What I need is the piece that holds a toy's hollow head down on the car's deck and leads its wires through. It goes in from inside the head.

Datum: deck surface, midway between the screws, z up.

- Deck: 1.7 thick, opening 15.1 × 9.6 mm. Holes of 3.1 at x ±12 take 2.6 × 8 screws from below, whose heads bear at z −2.7.
- Head's floor: underside at z 2, sloping 1 degree front to back, 1.7 thick. Its opening is 30 × 9.8, and it rests on a collar of the deck.
- Above: two ribs of the head's lid, at x ±12, come down to about z 5.8 and must back the piece while the screws are driven.
- Wires: a four-way plug, 9.9 × 4.5, has to pass.

Worst pull: 6.4 N sideways at the head's top, 62 mm up. The head must also stay on when the car, 550 g, falls 850 mm. 50,000 a year.

A sideways pull of 6.4 N at 62 mm is 397 N mm, or about 17 N on one of two screws 24 mm apart. That is little for a tapping screw in ABS, so the piece can be a simple moulding.

A fall is harsher. 550 g from 850 mm bring 0.55 × 9.81 × 0.85 = 4.6 J; stopped within 10 mm, that is 460 N on average, some 70 times the pull. How much of it reaches the neck is not worked out here, so cars with moulded necks must be dropped on their heads before the piece is released.

A flange of 35 × 19 mm lies on the head's floor and overlaps its opening by 2.5 mm at the ends and 4.6 at the sides. It is about 1.8 thick. Its underside follows the floor's slope, and its top is flat at z 5.5, about 0.3 mm under the lid's ribs, which stop it when a screw pushes it up.

Two 5.4 mm bosses go down through the opening and stand on the deck, so the screws cannot crush the head's floor. Each screw reaches 5.3 mm into the plastic; its point takes 2.1 mm of that, so the full thread holds in 3.2 mm, which is ample for 17 N.

Between them a tube goes through the deck to its underside and shields the wires from the edges. Its bore of 12.2 × 6.7 mm lets the plug through with about 1 mm all round.

The model, in build123d:

```python
"""Neck, drawn where it sits in the car: z up from the ground, the nose toward -y. The brief's datum lies at x 0, y -22, z 69."""

import math
from functools import cache
from build123d import *

WALL = 1.7
DRAFT = 1
SCREW_L = 8
PILOT = 2.05
BOSS = 5.4
DECK_Z = 69
EDGE_R = 1.5
HEAD_HALF, FACE_HALF, HEAD_BEVEL = 26.4, 19, 5
FACE_Y = -61.3
HEAD_Y = -25
HEAD_SEAM_Y = 1.5
HEAD_Z, HEAD_TOP_Z = 71, 124.3  # at HEAD_Y
BROW = [(-49.5, None), (FACE_Y, 116.5)]  # None: on the roof or floor
JAW = [(FACE_Y, 78.8), (-53.5, None)]
NECK_Y = -22
NECK_SCREW_X = 12
NECK_BORE = (12, 6.5)
NECK_TOP_Z = HEAD_Z + WALL + 1.8


def tan(degrees):
    return math.tan(math.radians(degrees))


UP = (0, 0, 1)


def level(z):
    return Plane.XY.offset(z)


def across(y):
    """The upright plane at y, drawn in x and z; its normal points forward."""
    return Plane.XZ.offset(-y)


def rect(x0, x1, y0, y1):
    return [(x0, y0), (x1, y0), (x1, y1), (x0, y1)]


def centred(w, h, x=0, y=0):
    return rect(x - w / 2, x + w / 2, y - h / 2, y + h / 2)


def prism(plane, outline, height, draft=0, corner=0):
    """An outline extruded from a plane, to either side, narrowing by its draft."""
    with BuildPart() as solid:
        with BuildSketch() as sketch:
            Polygon(*outline, align=None)
            if corner:
                fillet(sketch.vertices(), corner)
        extrude(amount=abs(height), taper=draft)
        if height < 0:
            mirror(about=Plane.XY, mode=Mode.REPLACE)
    return solid.part.moved(plane.location)


def stub(at, way, d, length, draft=0):
    """A round post or hole, d across at its start, narrowing by its draft or widening if that is negative."""
    seat = Plane(at, z_dir=way)
    return Solid.make_cone(d / 2, d / 2 - length * tan(draft), length, seat) if draft else Solid.make_cylinder(d / 2, length, seat)


def pilot(at, way, depth):
    """The cored hole that a screw cuts its thread in."""
    return stub(at, way, PILOT, depth, 0.55 * DRAFT)


def ruled(*sections):
    """Flat facets through sections that are given by their corners."""
    facets = [(a[k - 1], a[k], b[k], b[k - 1]) for a, b in zip(sections, sections[1:]) for k in range(len(a))]
    return Solid(Shell([Face(Wire.make_polygon(corners)) for corners in (sections[0], *facets, sections[-1])])).fix()


def inward(outline, by):
    """A convex outline, drawn anticlockwise, with every side moved in."""
    corners = [Vector(*p) for p in outline]
    normals = [Vector(0, 0, 1).cross(b - a).normalized() for a, b in zip(corners, corners[1:] + corners[:1])]
    return [tuple(p + (m + n) * (by / (1 + m.dot(n))))[:2] for p, m, n in zip(corners, normals[-1:] + normals, normals)]


def both_sides(solid):
    return [solid, solid.mirror(Plane.YZ)]


def head_floor(y):
    return HEAD_Z - (y - HEAD_Y) * tan(DRAFT)


def head_roof(y):
    return HEAD_TOP_Z + (y - HEAD_Y) * tan(DRAFT)


def head_side(y):
    return HEAD_HALF + (y - HEAD_Y) * tan(DRAFT)


@cache
def head_form(inset=0):
    """The head ahead of its seam: a cube with every edge bevelled, drafted toward the face."""
    back, reach = HEAD_SEAM_Y + 15, head_side(HEAD_SEAM_Y) + 0.5
    profile = [(back, head_roof(back)), *[(y, z or head_roof(y)) for y, z in BROW], *[(y, z or head_floor(y)) for y, z in JAW], (back, head_floor(back))]
    bevelled = inward(profile, HEAD_BEVEL * (reach - FACE_HALF) / (HEAD_HALF - FACE_HALF))
    with BuildPart() as form:
        add(ruled(*[[(x, y, z) for y, z in outline] for x, outline in ((-reach, bevelled), (-FACE_HALF, profile), (FACE_HALF, profile), (reach, bevelled))]))
        for side in (-1, 1):
            split(bisect_by=Plane((side * HEAD_HALF, HEAD_Y, 0), z_dir=(-side, tan(DRAFT), 0)))
        if inset:
            offset(amount=-inset, kind=Kind.INTERSECTION)
        split(bisect_by=across(HEAD_SEAM_Y))
        if not inset:
            fillet([e for e in form.edges() if e.center().Y < HEAD_SEAM_Y - 0.1], EDGE_R)
    return form.part


top = NECK_TOP_Z
with BuildPart() as neck:
    add(prism(level(HEAD_Z), centred(35, 19, 0, NECK_Y), top - HEAD_Z, corner=3) & head_form(WALL))
    add(prism(level(top), centred(NECK_BORE[0] + 2.9, NECK_BORE[1] + 2.9, 0, NECK_Y), DECK_Z - WALL - top, DRAFT / 2, 1.8))
    add(both_sides(stub((NECK_SCREW_X, NECK_Y, DECK_Z), UP, BOSS, top - DECK_Z, -DRAFT / 2)))
    add(prism(level(top), centred(NECK_BORE[0] + 0.2, NECK_BORE[1] + 0.2, 0, NECK_Y), -12, DRAFT / 2, 0.8), mode=Mode.SUBTRACT)
    add(both_sides(pilot((NECK_SCREW_X, NECK_Y, DECK_Z), UP, SCREW_L)), mode=Mode.SUBTRACT)

result = neck.part
```
